A robot's tool flange has a round recess, 31.5 mm in diameter and 4 mm deep. The spray head's mounting plate, 8 mm thick with a 31.7 mm hole, lies flat on the flange's face. This part makes the two concentric. Four screws and a pin elsewhere carry all load and torque. In the middle of the recess a rubber cable bush, 16 mm across, stands 8 mm above the floor and must stay free. The part stays in the flange when heads are changed. Whatever stands above the plate would get in the way of the box behind it. The need is 100 a year.

This part only centres, so it can be small and light. What counts is that its outside is round and true, and a lathe gives that in one chucking. I use 6061-T6 bar.

The outside is 31.45 mm, a close sliding fit in the 31.5 mm recess with room for a film of adhesive. In the plate's 31.7 mm hole it has 0.25 mm of play, so a head goes on by hand.

It is 10 mm high: 4 in the recess and 6 in the plate. That stops 2 mm below the plate's far face, so the box behind lies flat. The bore of 22 mm passes the 16 mm cable bush with 3 mm to spare all round and still leaves a wall of almost 5 mm. Both outer edges have 0.5 mm chamfers, one to enter the recess and one to guide the plate.

The part in CadQuery (millimetres):

```python
"""Pilot ring."""

import cadquery as cq

SLIP = 0.05
TOOL_PILOT = 31.5

r = TOOL_PILOT / 2 - SLIP / 2

# (radius, height) points, revolved about Z
result = (
    cq.Workplane("XZ")
    .polyline([(11, -4), (r - 0.5, -4), (r, -3.5), (r, 5.5), (r - 0.5, 6), (11, 6)])
    .close()
    .revolve(360, (0, 0, 0), (0, 1, 0))
)
```
